- Four of these carry the 80 mm cross pin by which a grapple locks to its excavator hitch; 480 a year.
- Datum: the pin's axis, 96 mm below the coupler face.
- Behind it, a 15 mm upright backing plate has its face 214 mm from the pin axis.
- Above it, the underside of the 20 mm top plate is 76 mm over the pin axis. The plate's full width stops 177 mm short of the axis, so the ear's outer part stands out beyond it.
- Load: 9 kN up or down at the pin for each ear, jerks included.
- Mud and wet.

Each ear is a bracket reaching 214 mm from the backing plate to the pin. I laser cut it from 15 mm S355 and make it 138 mm deep at the root, where 9,000 × 214 / (15 × 138² / 6) gives about 40 MPa. That leaves room for prying loads nobody has measured.

The end is a 62 mm radius round the pin, which leaves 22 mm of plate outside the hole. The hole is 80.2 mm, so the pin slides through all four ears before it is welded. The top edge runs straight at the level of the top plate's underside, so the first 37 mm from the backing plate can be welded to it.

CAD program (CadQuery, mm):

```python
"""Ear. x runs from the grapple's middle toward the pin and y up from the coupler face, so the pin's axis is at (427, -96)."""

import math
import cadquery as cq

PLATE = 15  # this ear, the backing plate, and the frame's side plate behind that
WELD_GAP = 0.2  # on the diameter, where a round piece is welded into a cut hole
SIDE_X = 183  # from the grapple's middle to the inner face of that side plate
TOP_T = 20
COUPLER_PIN = (427, -96)
COUPLER_PIN_D = 80
EAR_R, EAR_CORNER_X = 62, 423


def polar(origin, length, degrees):
    return (origin[0] + length * math.cos(math.radians(degrees)), origin[1] + length * math.sin(math.radians(degrees)))


def bearing(a, b):
    return math.degrees(math.atan2(b[1] - a[1], b[0] - a[0]))


SIDE_OUT = SIDE_X + PLATE

root, low = SIDE_OUT + PLATE, COUPLER_PIN[1] - EAR_R
corner = (EAR_CORNER_X, -TOP_T)
# where the line to the top corner leaves the round end, as an angle about the pin
leave = bearing(COUPLER_PIN, corner) - math.degrees(math.acos(EAR_R / math.dist(COUPLER_PIN, corner)))

ear = (
    cq.Workplane("XY")
    .moveTo(root, low)
    .lineTo(COUPLER_PIN[0], low)
    .threePointArc(polar(COUPLER_PIN, EAR_R, (leave - 90) / 2), polar(COUPLER_PIN, EAR_R, leave))
    .lineTo(*corner)
    .lineTo(root, -TOP_T)
    .close()
    .moveTo(*COUPLER_PIN)
    .circle((COUPLER_PIN_D + WELD_GAP) / 2)
    .extrude(PLATE)
)

result = ear
```
